Users press this part with finger and thumb to free a 12.0 ± 0.1 mm tube from an air fitting. It slides in a brass sleeve; zero is the sleeve's outer rim, 16.6 mm across, plus is outward.

The sleeve's bore is 14.4 mm, with a 20° lead-in at the rim. From -2.85 inward it opens to a 15.2 mm recess with a square outer end, which narrows again from -4.05 to 14.4 mm at -5.15. Further in, twelve spring teeth slope inward at 55°, from 13.8 mm across at -6.2 to 11.4 mm at -7.9.

At rest the part touches the teeth, and its outer face stands at +4.5. From there it must move 0.7 mm in and 0.3 mm out, each to a firm stop. It goes in last, from outside, and must not fall out. Expect up to 25 N of push, on two opposite sides. Indoor air, -20 to +80 °C; 300,000 a year.

It has to snap in, slide dry and spring back to shape, which acetal does well. It is injection moulded, with two slides to form the barrel behind the barb.

**Nose:** a closed ring 13.3 mm across. Slit fingers would snap in more easily, but teeth could press them aside; a ring lifts all twelve alike.

**Barrel and barb:** the barrel is 14.2 mm outside with about 0.9 mm of wall, thin enough to give. The 14.8 mm barb is squeezed 0.4 mm through the sleeve, 2.7%, behind a 20° ramp. Its square back sits 0.3 mm short of the recess's end, which sets the outward stop.

**Flange:** 19 mm across and 3 mm thick, wider than the sleeve's rim so that fingers find it, and 1.5 mm clear of that rim. Under it a 15.8 mm shoulder stands 0.7 mm off the rim and ends the stroke.

**Bore:** 12.3 mm at its narrowest, with 0.5° of draft and a chamfered mouth to guide the tube.

The part in FreeCAD (millimetres):

```python
"""Release collar. Axis Z, from the nose; the thin barrel gives as its barb is pushed through the sleeve."""

from math import cos, pi, radians, sin, tan
import FreeCAD as App
import Part
from FreeCAD import Vector


def slope(angle):
    return tan(radians(angle))


TUBE_D = 12.0  # push-in port to ISO 14743
MOULDED_BORE = TUBE_D + 0.3
REACH = 30.5  # centre of the fitting, from which every _AT is measured, to this part's outer face
SEAT_D = 18.5
RING_AT = 15.6
RING_H = 4.5
STRIP_T, WASHER_RIM, WASHER_PLAY = 0.25, 0.85, 0.2  # spring washer that carries the teeth; its rim rolls within its play
WASHER_D = SEAT_D
TEETH = 12
ROOT_W = 1.2
BEND_R, TOOTH_ANGLE = 4 * STRIP_T, 55  # long, steep teeth swing little, so the washer's rim stays elastic
WASHER_AT = RING_AT + RING_H
RIM_INNER_R = WASHER_D / 2 - WASHER_RIM / cos(pi / TEETH)
ROOT_X = RIM_INNER_R - ROOT_W / 2 * tan(pi / TEETH)  # where a tooth's flanks meet the washer's rim
BEND_X = ROOT_X - 1.1 * STRIP_T  # where its bend starts
BACK_R, TOOTH = BEND_R + STRIP_T, radians(TOOTH_ANGLE)
BLADE_X, BLADE_Z = BEND_X - BACK_R * sin(TOOTH), BACK_R * cos(TOOTH) - BEND_R  # where a blade's upper face starts
RIM_AT = 26.0
SLEEVE_BORE = 14.4
RAMP_ANGLE = 20
RECESS_L = 2.6
SLEEVE_AT = WASHER_AT + STRIP_T + WASHER_PLAY
CATCH_AT = SLEEVE_AT + RECESS_L
FLANGE_D, FLANGE_T, FLANGE_EDGE_R = 19.0, 3.0, 0.5
FLANGE_FACE_D, FLANGE_BEVEL_H, MOUTH_CHAMFER = 16.4, 1.0, 0.5
BARREL_D, BARREL_FILLET, DRAFT = SLEEVE_BORE - 0.2, 0.3, 0.5
BARB_D, BARB_LAND, NOSE_D = BARREL_D + 0.6, 0.4, 13.3
SHOULDER_D, STROKE = 15.8, 0.7  # the shoulder lands on the sleeve when the teeth are just clear of the tube
FLOAT = WASHER_PLAY + 0.1  # free outward travel, so that the nose never holds the teeth off a pulled tube
NOSE_AT = WASHER_AT + BLADE_Z - (BLADE_X - NOSE_D / 2) * tan(TOOTH)  # at rest it touches the free teeth
COLLAR_L, BARB_Z = REACH - NOSE_AT, CATCH_AT - FLOAT - NOSE_AT


def half_section(points, fillets):
    """The face within the points (r, z), its corners rounded to the radii in fillets."""
    corners = [Vector(r, 0, z) for r, z in points]
    bends = []  # start, middle and end of each corner
    for i, corner in enumerate(corners):
        radius = fillets.get(points[i])
        if radius is None:
            bends.append((corner, None, corner))
            continue
        back = (corners[i - 1] - corner).normalize()
        ahead = (corners[(i + 1) % len(corners)] - corner).normalize()
        angle = back.getAngle(ahead) / 2
        setback = radius / tan(angle)
        middle = corner + (back + ahead).normalize() * (radius / sin(angle) - radius)
        bends.append((corner + back * setback, middle, corner + ahead * setback))
    edges = []
    for i, (start, middle, end) in enumerate(bends):
        edges.append(Part.makeLine(bends[i - 1][2], start))
        if middle is not None:
            edges.append(Part.Arc(start, middle, end).toShape())
    return Part.Face(Part.Wire(edges))


flange, barrel, barb, bore, ramp = FLANGE_D / 2, BARREL_D / 2, BARB_D / 2, MOULDED_BORE / 2, slope(RAMP_ANGLE)
crest, shoulder, under, entry = BARB_Z - BARB_LAND, RIM_AT + STROKE - NOSE_AT, COLLAR_L - FLANGE_T, COLLAR_L - MOUTH_CHAMFER
flange_edges = [(flange, under), (flange, COLLAR_L - FLANGE_BEVEL_H), (FLANGE_FACE_D / 2, COLLAR_L),
                (bore + MOUTH_CHAMFER, COLLAR_L)]
roots = [(barrel, shoulder), (SHOULDER_D / 2, under)]
fillets = {edge: FLANGE_EDGE_R for edge in flange_edges}
fillets.update({root: BARREL_FILLET for root in roots})
half = half_section([(bore + entry * slope(DRAFT), 0), (NOSE_D / 2, 0), (barrel, (barrel - NOSE_D / 2) / ramp),
                     (barrel, crest - (barb - barrel) / ramp), (barb, crest), (barb, BARB_Z), (barrel, BARB_Z),
                     roots[0], (SHOULDER_D / 2, shoulder), roots[1], *flange_edges, (bore, entry)], fillets)
collar = half.revolve(Vector(0, 0, 0), Vector(0, 0, 1), 360)

result = collar
Part.show(result)
```
